Closes the far end of a ball screw actuator's rail and supports the free end of the screw.

Datum: screw axis at the rail's end face, depths measured outward.

- Rail: 50 wide, underside 16 below the axis. M3 screws at x ±21.25, 9.5 below and 1.5 above the axis.
- Bearing: 5 x 11 x 5, fixed on the shaft from depth 3 to 8. It must be free to shift, as lengths vary by up to 0.55 mm.
- A 7 mm retaining ring turns behind it to depth 8.6; the 5 mm shaft ends at 9.8.
- Bumper: 11 mm spigot 2.5 long, with an 11.8 barb at depth 1.6. It passes on up to 750 N when the carriage is driven into it.
- The buyer's load plate sweeps past 10 mm above the axis.
- The screw is centred by its nut at assembly, so the housing needs sideways play.
- Volume: 5,000 a year.

Nothing here carries the screw's thrust. The housing locates a small bearing and takes a bumper's push. The push acts on the axis, close to the upper screws: each of these takes 750 x 9.5 / 11 / 2, about 325 N, and each lower one about 50 N, which is little for an M3. Aluminium A356 from a simple two-part gravity die is enough. The rail face, seat and holes are then cut in one set-up, which keeps the seat square to the rail.

The 11 mm seat is 8.8 deep. The bearing ends at 8, so it has 0.8 mm of float, more than the 0.55 that lengths can take up. Behind it a lip with an opening of about 8 mm lets the shaft end through. The full depth of 10 mm just covers the shaft at its nominal length. With the lengths' 0.55 against it, the turning end stands out by up to 0.35 mm, so nothing may be mounted flat against the outer face.

Only the middle needs that depth; the ears under the screw heads are 6 mm. Screw holes of 3.4 give 0.2 mm of play for centring. A groove 12 mm across takes the bumper's barb. The top stays 7.5 above the axis, under the load plate.

The model, in build123d:

```python
"""End housing.

x runs across the rail, y outward from its end face, z up from its underside: the brief's datum is at (0, 0, 16).
"""

import functools
import math
from build123d import *

AXIS_Z = 16                                    # screw axis above the base
DRAFT = 1                                      # gravity die castings
CAST_STOCK = 1                                 # on the machined faces of the castings
LEAD_IN = 0.3
M3_CLEAR = 3.4
BOLT_X, BOLT_Z = 21.25, (6.5, 17.5)            # housing screws
HOUSING_W = 48
HOUSING_BOTTOM = 0.5
HOUSING_R = 1.2
END_T, END_EAR_T, END_MIDDLE_W, END_TOP = 10, 6, 35.4, 23.5
END_SEAT_DEPTH, END_LIP_D = 8.8, 8             # the support bearing floats 0.8 from the lip, of which the lengths' tolerances take 0.55
SUPPORT_D = 11
BARB_Y = 1.2
BARB_GROOVE_D, BARB_GROOVE_W = 12, 1.5
SIDES = (-1, 1)
ON_FLOOR = (Align.CENTER, Align.CENTER, Align.MIN)
BOLTS = [(s * BOLT_X, z) for s in SIDES for z in BOLT_Z]


def lean(height, angle=DRAFT):
    return height * math.tan(math.radians(angle))


def across(y):
    """The plane square to the rail at y: its sketch reads (x, z), and it looks along -y, toward the rail."""
    return Plane.XZ.offset(-y)


def mouths(y, way, spots):
    """Places (x, z) on a face at y that looks along way * y."""
    return [Location((x, y, z), (-90 * way, 0, 0)) for x, z in spots]


def turned(profile):
    """A solid of revolution about z from (radius, z) corners."""
    with BuildPart(mode=Mode.PRIVATE) as body:
        with BuildSketch(Plane.XZ):
            Polygon(*profile, align=None)
        revolve(axis=Axis.Z)
    return body.part


@functools.cache
def end_casting():
    """As it leaves the die, which parts at the rail face."""
    middle, height = (END_TOP + HOUSING_BOTTOM) / 2, END_TOP - HOUSING_BOTTOM
    with BuildPart(mode=Mode.PRIVATE) as casting:
        with BuildSketch(across(-CAST_STOCK)):
            with Locations((0, middle)):
                RectangleRounded(HOUSING_W, height, HOUSING_R)
        extrude(amount=-END_T - CAST_STOCK, taper=DRAFT)
        with BuildSketch() as ears:
            Polygon((END_MIDDLE_W / 2 + lean(END_T - END_EAR_T), END_EAR_T), (HOUSING_W, END_EAR_T), (HOUSING_W, END_T), (END_MIDDLE_W / 2, END_T), align=None)
            fillet(ears.vertices().group_by(Axis.Y)[0].sort_by(Axis.X)[0], HOUSING_R / 2)
            mirror(about=Plane.YZ)
        extrude(amount=END_TOP, mode=Mode.SUBTRACT)
        with Locations(*mouths(-CAST_STOCK, 1, [(0, AXIS_Z)])):
            Cone(END_LIP_D / 2 + lean(END_T + CAST_STOCK, 3 * DRAFT), END_LIP_D / 2, END_T + CAST_STOCK, align=ON_FLOOR, mode=Mode.SUBTRACT)
    return casting.part


c, seat = LEAD_IN, SUPPORT_D / 2
with BuildPart() as housing:
    add(end_casting())
    split(bisect_by=across(0), keep=Keep.BOTTOM)
    with Locations(*mouths(0, 1, [(0, AXIS_Z)])):
        add(turned([(0, 0), (seat + c, 0), (seat, c), (seat, END_SEAT_DEPTH), (0, END_SEAT_DEPTH)]), mode=Mode.SUBTRACT)
    with Locations(*mouths(BARB_Y, 1, [(0, AXIS_Z)])):
        Cylinder(BARB_GROOVE_D / 2, BARB_GROOVE_W, align=ON_FLOOR, mode=Mode.SUBTRACT)
    with Locations(*mouths(0, -1, BOLTS)):
        Hole(M3_CLEAR / 2, END_T)

result = housing.part
```
